An air valve for the gripper rides on top of a robot's elbow, and this part carries it.

The elbow's crown is a level machined face with two M6 threads, 40 mm apart fore and aft. Take the rear one as datum. The valve's body is 70 mm long, 34 high and 22 thick, and the whole valve weighs 220 g. It stands on edge with its back to the right. Its two M4 screws pass through it, 10 mm behind and 18 mm ahead of the datum, 27 mm above the crown. Its back is 40 mm to the right of the M6 line. Hoses leave from its front end and tug at it as the wrist turns.

A steel upright stands 45 mm to the right of the M6 line; stay clear of it. The place is open to scale and spray. Build rate is 400 a year.

A level seat and an upright one call for an angle. I cut it by laser from 4 mm S235, bend it once to a 4 mm inside radius and paint it.

The foot is 56 mm wide, with two 6.6 mm holes. The upright rises 38 mm above the crown, and its inner face is the valve's seat. Its outer face is 44 mm from the M6 line, 1 mm clear of the neighbouring upright. That is why nothing may stand out behind it: the valve's screws go into M4 threads in the sheet itself, not into nuts. Four millimetres give more than five turns.

At 27 mm above the crown the valve's lower edge is 6 mm above the foot. The angle is 114 mm long, so the upright also runs on beside the hose fittings. The threads are cut after bending.

The model, in CadQuery:

```python
"""Valve bracket, drawn where it stands on the forearm: x forward, y to the left, z up. The datum, the rear M6 thread at the crown's face, is at (28, -4, 112)."""

import cadquery as cq

CLEARANCE = {3: 3.4, 4: 4.5, 5: 5.5, 6: 6.6, 8: 9, 10: 11, 16: 18}

BRACKET_THICK = 4
HUMP_TOP = 112
BRACKET_BOLTS = [(28, -4), (68, -4)]
BEND_R = 4

BRACKET_X, BRACKET_Y, BRACKET_TOP = (8, 122), (-48, 8), 150
VALVE = (28, BRACKET_Y[0] + BRACKET_THICK, 139)
VALVE_BOLTS = [(-10, 0), (18, 0)]
VALVE_THREAD = 4

y, z = BRACKET_Y[0] + BRACKET_THICK, HUMP_TOP + BRACKET_THICK  # the inner corner of the bend
bracket = (
    cq.Workplane("YZ", origin=(BRACKET_X[0], 0, 0))
    .polyline([
        (BRACKET_Y[1], HUMP_TOP),
        (BRACKET_Y[0], HUMP_TOP),
        (BRACKET_Y[0], BRACKET_TOP),
        (y, BRACKET_TOP),
        (y, z),
        (BRACKET_Y[1], z),
    ])
    .close()
    .extrude(BRACKET_X[1] - BRACKET_X[0])
)
bracket = bracket.edges("|X and <Y and <Z").fillet(BEND_R + BRACKET_THICK)
bracket = bracket.edges(cq.selectors.NearestToPointSelector((sum(BRACKET_X) / 2, y, z))).fillet(BEND_R)

bolt_holes = (
    cq.Workplane("XY", origin=(0, 0, HUMP_TOP))
    .pushPoints(BRACKET_BOLTS)
    .circle(CLEARANCE[6] / 2)
    .extrude(BRACKET_THICK)
)
valve_holes = (
    cq.Workplane("XZ", origin=VALVE)
    .pushPoints(VALVE_BOLTS)
    .circle(VALVE_THREAD / 2)
    .extrude(BRACKET_THICK)
)

result = bracket.cut(bolt_holes).cut(valve_holes)
```
